An indoor exhibit has an open tower with a post at each corner. This is one of the taller pair. Heights are from the floor, on which it stands.

- Carry the end of a 50 × 50 mm beam, its underside at 2,350 mm, with about 40 N down.
- Take two rings of 50 mm rails, centred at 75 and 405 mm. The rails meet two opposite side faces at 45°.
- Hold a cord eye on the inner face at 1,620 mm. Its thread is 3.8 × 25 mm and it pulls up to 35 N inward, sideways and up, with no more than 25 N sideways.
- Take a knee brace on the inner face, from about 1,918 to 2,027 mm.
- The eye may move by no more than 0.5 mm under load.
- Two are needed a year.

The eye's movement sets the section. Sideways the brace gives no help, and the post spans 1,920 mm from the upper rail to the beam. With 25 N that way at the eye, and the foot held by both rails, 50 mm square pine bends about 0.4 mm; a 38 mm bar would bend three times as much and miss the limit. The 50 mm section also matches the beam's width.

It is sawn square to 2,350 mm and drilled in a jig. Two 3.2 mm pilots in the top lie on a diagonal, 10 mm off centre each way, for the beam's screws. Eight slanting 2.8 mm pilots take the rail screws. Those from opposite faces end about 10 mm apart, so they don't meet.

One countersunk 5.5 mm hole at 2,015 mm lets a screw pass from the outer face into the thick part of the brace. The eye gets a 2.6 mm pilot, 27 mm deep, so that its thread doesn't split the wood.

The part in CadQuery (millimetres):

```python
"""High post."""

import math
import cadquery as cq

T = 50                      # planed pine, square
HALF = T / 2
ROOT2 = math.sqrt(2)
TOWER_H = 2400
POST_R = 550                # axis to a post's centre, along the diagonal
HIGH_POST = TOWER_H - T
RAIL_R = 400                # centre lines
LOWER_RAIL_Z, UPPER_RAIL_Z = 75, 405
KNEE_RISE = 435
POST_EYE_Z = 1620
EYE_THREAD = 25
SCREWS = {                  # length, clearance, pilot, countersink
    "Frame screw": (90, 5.5, 3.2, 10.4),
    "Mitre screw": (40, 4.5, 2.8, 8.4),
}
SCREW_PAIR, MITRE_PAIR, MITRE_GRIP = 10, 12, 14     # off a bar's centre line; wood under a mitre screw's head
BRACE_SCREW = 100                                   # from a brace's tip
PILOT_OVER = 2                                      # past a screw's tip


def mitre_half(centre):
    """Half the centre line of a bar that is mitred between two diagonal timbers."""
    return centre - HALF * ROOT2


frame_length, frame_clear, frame_pilot, frame_sink = SCREWS["Frame screw"]
mitre_length, _, mitre_pilot, _ = SCREWS["Mitre screw"]

# x points away from the tower's axis
result = (
    cq.Workplane("XY")
    .box(T, T, HIGH_POST, centered=(True, True, False))
    # pilots for the beam's screws
    .faces(">Z").workplane(origin=(0, 0, HIGH_POST))
    .pushPoints([(-SCREW_PAIR, -SCREW_PAIR), (SCREW_PAIR, SCREW_PAIR)])
    .hole(frame_pilot, frame_length - T + PILOT_OVER)
    # countersunk hole for the knee brace's screw
    .faces(">X").workplane(origin=(HALF, 0, HIGH_POST - KNEE_RISE + BRACE_SCREW))
    .cskHole(frame_clear, frame_sink, 90)
    # pilot for the screw eye
    .faces("<X").workplane(origin=(-HALF, 0, POST_EYE_Z))
    .hole(2.6, EYE_THREAD + PILOT_OVER)
)

# pilots for the rails' mitre screws, at 45 degrees into both sides
mitre_x = (RAIL_R + mitre_half(RAIL_R) + 2 * (HALF - MITRE_GRIP)) / ROOT2 - POST_R
heights = [z + h for z in (LOWER_RAIL_Z, UPPER_RAIL_Z) for h in (-MITRE_PAIR, MITRE_PAIR)]
for side in (-1, 1):
    pilots = (
        cq.Workplane(cq.Plane(origin=(mitre_x, side * HALF, 0), xDir=(0, 0, 1), normal=(-1, -side, 0)))
        .workplane(offset=-mitre_pilot)
        .pushPoints([(z, 0) for z in heights])
        .circle(mitre_pilot / 2)
        .extrude(mitre_pilot + mitre_length - MITRE_GRIP + PILOT_OVER)
    )
    result = result.cut(pilots)
```
